This pinion sits on a servo motor and drives the last axis of a robot's wrist.

Distances are from the shoulder on the motor's shaft, towards the shaft's end.

- Shaft: 22 mm, 50 mm long, with a 6 x 6 x 32 key and an M6 thread in its end.
- Mating wheel: 46 teeth, module 2, 20°, straight. Its teeth lie from 39 to 57 mm. The shafts are 84 mm apart.
- The pinion goes in together with the motor, through a 110 mm hole.
- A second wheel turns beyond the first; stay below 60 mm.

The motor gives 11.5 N m, 28.8 at peak, at up to 3,300 rpm and in both directions. It runs in grease. The teeth won't be ground after heat treatment. 1,000 a year.

Centres of 84 mm at module 2 make 84 teeth in all, so this gear has 38. Its tips measure 80 mm and pass the 110 mm hole.

The teeth are 20 mm wide, from 38 to 58 mm, and cover the wheel by 1 mm on each side. A 40 mm hub bridges the distance from the shaft's shoulder. At peak the teeth carry 28.8 / 0.038 = 760 N. That bends them with about 55 MPa, so wear counts for more than strength. Hence 16MnCr5: turned, hobbed, broached for the key and case-hardened.

Hardening makes the teeth grow, and nothing is ground off them. I cut each tooth 0.08 mm thin to leave room for that.

The bore is 22 mm for 51 mm, 1 mm more than the shaft, so that an end screw pulls the hub against the shoulder. The last 7 mm open to 29 mm and hide the screw's washer and part of its head.

CAD program (build123d, mm):

```python
"""Twist pinion."""

import math
from collections import namedtuple
from build123d import *

Z = Vector(0, 0, 1)
STOCK = 3  # machining stock on castings
LEAD_IN = 0.5  # chamfer on seats, spigots and shaft ends
NOSE_ANGLE = 30  # of a shaft end that enters a seal against its lip, DIN 3760
M6 = -0.01
DRILL_POINT = 140
Flat = namedtuple("Flat", "name at width height over", defaults=(STOCK + 2,))  # a faced pad
Bore = namedtuple("Bore", "name at d depth fit spigot over", defaults=(0, False, 0, STOCK + 2))  # without a depth: a round face, left round a spigot
Drilled = namedtuple("Drilled", "name at spots d depth counterbore sunk reamed", defaults=(0, 0, False))
Tapped = namedtuple("Tapped", "name at spots d pitch depth")
Slot = namedtuple("Slot", "name at length width depth")  # along x, with round ends; its width is a fit
Keyseat = namedtuple("Keyseat", "name at key")
Key = namedtuple("Key", "width height length shaft_depth hub_depth")  # DIN 6885 A
Turned = namedtuple("Turned", "outer inner grooves bore_grooves nose", defaults=((), (), (), 0))
Gear = namedtuple("Gear", "module teeth blank key backlash")


def up(distance):
    return Pos(0, 0, distance)


def polar(radius, angle):
    return radius * math.cos(math.radians(angle)), radius * math.sin(math.radians(angle))


Motor = namedtuple("Motor", "flange thick corner circle screw pilot body waist stator_end brake brake_end encoder length shoulder shaft shaft_end key end_screw")
KEY_6_LONG = Key(6, 6, 32, 3.5, 2.8)
KEY_6 = Key(6, 6, 20, 3.5, 2.8)
KEY_5 = Key(5, 5, 14, 3, 2.3)
WRIST_MOTOR = Motor(130, 12, 166, 145, 8, 110, 124, 128, 135, 116, 180, 80, 215, 8, 22, 58, KEY_6_LONG, 6)
PRESSURE_ANGLE = 20
WRIST_BACKLASH = 0.08
MOTOR_FACE_X = 165
WRIST_MODULE, WRIST_CENTRES, FACE_W = 2, 84, 18
ROLL_WHEEL_X, BEND_WHEEL_X, TWIST_WHEEL_X = 268, 236, 212
PINION_X = MOTOR_FACE_X + WRIST_MOTOR.shoulder
ROLL_WHEEL = Gear(WRIST_MODULE, 56, Turned([(116, FACE_W), (72, 10), (63, 1)], [(55, 29)]), KEY_6, WRIST_BACKLASH)
BEND_WHEEL = Gear(WRIST_MODULE, 51, Turned([(106, FACE_W), (54, 8), (43, 1)], [(35, 27)]), KEY_6, WRIST_BACKLASH)
TWIST_WHEEL = Gear(WRIST_MODULE, 46, Turned([(96, FACE_W), (23, 1)], [(15, 19)]), KEY_5, WRIST_BACKLASH)
PINION_SEAT_L = WRIST_MOTOR.shaft_end - WRIST_MOTOR.shoulder + 1


def wrist_pinion(wheel, wheel_x):
    teeth, hub = 2 * WRIST_CENTRES // WRIST_MODULE - wheel.teeth, wheel_x - 1 - PINION_X
    outer = [(40, hub), (WRIST_MODULE * (teeth + 2), FACE_W + 2)]
    room = hub + FACE_W + 2 - PINION_SEAT_L
    inner = [(29, room - 9), (32 + M6, 9)] if wheel is ROLL_WHEEL else [(29, room)]
    return Gear(WRIST_MODULE, teeth, Turned(outer, [(WRIST_MOTOR.shaft, PINION_SEAT_L), *inner]), KEY_6_LONG, WRIST_BACKLASH)


WRIST_WHEELS = (ROLL_WHEEL, BEND_WHEEL, TWIST_WHEEL)
ROLL_PINION, BEND_PINION, TWIST_PINION = WRIST_PINIONS = [wrist_pinion(*pair) for pair in zip(WRIST_WHEELS, (ROLL_WHEEL_X, BEND_WHEEL_X, TWIST_WHEEL_X))]
ON_FLOOR = (Align.CENTER, Align.CENTER, Align.MIN)


def outline(points, radius=0):
    """A polygon with rounded corners."""
    turn = sum(a[0] * b[1] - b[0] * a[1] for a, b in zip(points, [*points[1:], points[0]]))
    with BuildSketch() as sketch:
        Polygon(*(points if turn > 0 else points[::-1]), align=None)
        if radius:
            fillet(sketch.vertices(), radius)
    return sketch.sketch


def spun(points, radius=0, between=(-math.inf, math.inf)):
    """The profile of (radius, z) revolved, its corners between two heights rounded."""
    with BuildPart() as part:
        with BuildSketch(Plane.XZ) as profile:
            add(outline(points))
            if radius:
                fillet([v for v in profile.vertices() if v.X > 0 and between[0] < v.Y < between[1]], radius)
        revolve(axis=Axis.Z)
    return part.part


def stepped(steps, side):
    """Points (radius, z) along turned steps, outside (side 1) or inside (-1), with a chamfer on each sharp edge."""
    points, z = [], 0
    for k, (d, length) in enumerate(steps):
        before, after = (side * (d - steps[n][0]) / 2 if 0 <= n < len(steps) else math.inf for n in (k - 1, k + 1))
        r, edge = d / 2, d / 2 - side * LEAD_IN
        points += [(edge, z), (r, z + LEAD_IN)] if before > LEAD_IN else [(r, z)]
        z += length
        points += [(r, z - LEAD_IN), (edge, z)] if after > LEAD_IN else [(r, z)]
    return points


def length_of(steps):
    return sum(length for _, length in steps)


def outside_of(piece):
    """Points along the outside of a turned piece; a nose takes the place of the last chamfer."""
    points, r, length = stepped(piece.outer, 1), piece.outer[-1][0] / 2, length_of(piece.outer)
    if piece.nose:
        points[-2:] = [(r, length - (r - piece.nose / 2) / math.tan(math.radians(NOSE_ANGLE))), (piece.nose / 2, length)]
    return points


def bore_of(piece):
    """Points along the inside of a turned piece; a blind bore ends on the axis."""
    length, depth = length_of(piece.outer), length_of(piece.inner)
    if math.isclose(depth, length):
        return stepped(piece.inner, -1)
    blind = [*stepped(piece.inner, -1)[:-2], (piece.inner[-1][0] / 2, depth)] if depth else []
    return [*blind, (0, depth), (0, length)]


def turned(piece):
    with BuildPart() as part:
        with BuildSketch(Plane.XZ):
            add(outline(outside_of(piece) + bore_of(piece)[::-1]))
            for d, z, width in piece.grooves:
                with Locations((d / 2, z)):
                    Rectangle(5, width, align=Align.MIN, mode=Mode.SUBTRACT)
            for d, z, width in piece.bore_grooves:
                with Locations((0, z)):
                    Rectangle(d / 2, width, align=Align.MIN, mode=Mode.SUBTRACT)
        revolve(axis=Axis.Z)
    return part.part


def point_of(d):
    """The height of a drill's point."""
    return d / 2 / math.tan(math.radians(DRILL_POINT / 2))


def cutter(cut):
    """The room that a machined feature takes out, at its own origin."""
    over = STOCK + 2
    if isinstance(cut, Flat):
        with BuildPart() as room:
            with BuildSketch():
                RectangleRounded(cut.width, cut.height, 10)
            extrude(amount=cut.over)
        return room.part
    if isinstance(cut, Keyseat):
        cut = Slot(cut.name, cut.at, cut.key.length, cut.key.width, cut.key.shaft_depth)
    if isinstance(cut, Slot):
        with BuildPart() as room:
            with BuildSketch(Plane.XY.offset(1)):
                SlotOverall(cut.length, cut.width)
            extrude(amount=-1 - cut.depth)
        return room.part
    r = cut.d / 2
    if isinstance(cut, Tapped):
        core, drilled = (cut.d - cut.pitch) / 2, cut.depth + 2 * cut.pitch
        return spun([(0, 1), (r, 1), (r, -cut.depth), (core, -cut.depth), (core, -drilled), (0, -drilled - point_of(2 * core))])
    if isinstance(cut, Drilled):
        mouth = [(cut.counterbore / 2, over), (cut.counterbore / 2, -cut.sunk), (r, -cut.sunk)] if cut.counterbore else [(r, 1)]
        return spun([(0, mouth[0][1]), *mouth, (r, -cut.depth), (0, -cut.depth - point_of(cut.d))])
    if cut.spigot:
        s = cut.spigot / 2
        return spun([(s, 0), (r, 0), (r, cut.over + 1), (s - LEAD_IN - 1, cut.over + 1), (s, cut.over - LEAD_IN)])
    mouth = [(r + LEAD_IN, 0.1), (r + LEAD_IN, 0), (r, -LEAD_IN)] if cut.fit else [(r, cut.over)]
    return spun([(0, mouth[0][1]), *mouth, (r, -cut.depth), (0, -cut.depth)])


def machine(cuts, place):
    """Takes the features out of the piece that is being built, which stands at place in the robot."""
    for kinds in ((Flat, Bore), (Drilled, Tapped, Slot, Keyseat)):
        rooms = [(cut, cutter(cut)) for cut in cuts if isinstance(cut, kinds)]
        if rooms:
            add([place.inverse() * cut.at * Pos(x, y) * room for cut, room in rooms for x, y in getattr(cut, "spots", [(0, 0)])], mode=Mode.SUBTRACT)


def flank(module, teeth, backlash):
    """Root, pitch point and tip of an involute flank, as (radius, angle from the tooth's middle in degrees)."""
    pitch, pressure = module * teeth / 2, math.radians(PRESSURE_ANGLE)
    base, root = pitch * math.cos(pressure), pitch - 1.25 * module

    def half(r):
        roll = math.acos(min(base / r, 1))
        return math.degrees((math.pi * module / 2 - backlash) / (2 * pitch) + math.tan(pressure) - pressure - math.tan(roll) + roll)

    return [(r, half(r)) for r in (root, max(base, root + 0.2 * module), pitch, pitch + module)]


def hub_keyway(bore, key, length):
    with Locations((bore / 4 + key.hub_depth / 2, 0, 0)):
        Box(bore / 2 + key.hub_depth, key.width, length, align=ON_FLOOR, mode=Mode.SUBTRACT)


def rim_of(gear):
    """Where a gear's teeth start, and their width."""
    rim = max(gear.blank.outer)
    return length_of(gear.blank.outer[:gear.blank.outer.index(rim)]), rim[1]


gear = TWIST_PINION
cuts = ()
place = Location()

(start, width), sides = rim_of(gear), flank(gear.module, gear.teeth, gear.backlash)
root = sides[0][0]
rising, falling = ([polar(r, side * a) for r, a in sides] for side in (-1, 1))
with BuildLine() as tooth:
    Line(*rising[:2])
    ThreePointArc(*rising[1:])
    Line(rising[-1], falling[-1])
    ThreePointArc(*falling[:0:-1])
    Polyline(falling[1], falling[0], polar(root, 360 / gear.teeth - sides[0][1]))
teeth = Wire([Rot(0, 0, 360 * k / gear.teeth) * edge for k in range(gear.teeth) for edge in tooth.edges()])
with BuildPart() as part:
    add(turned(gear.blank._replace(outer=[(min(d, 2 * root - 1), length) for d, length in gear.blank.outer])))
    if gear.key:
        hub_keyway(gear.blank.inner[0][0], gear.key, gear.blank.inner[0][1])
    machine(cuts, place)
    extrude(up(start) * Face(teeth, [Wire.make_circle(root - 1.5)]), width, dir=Z)

result = part.part
```
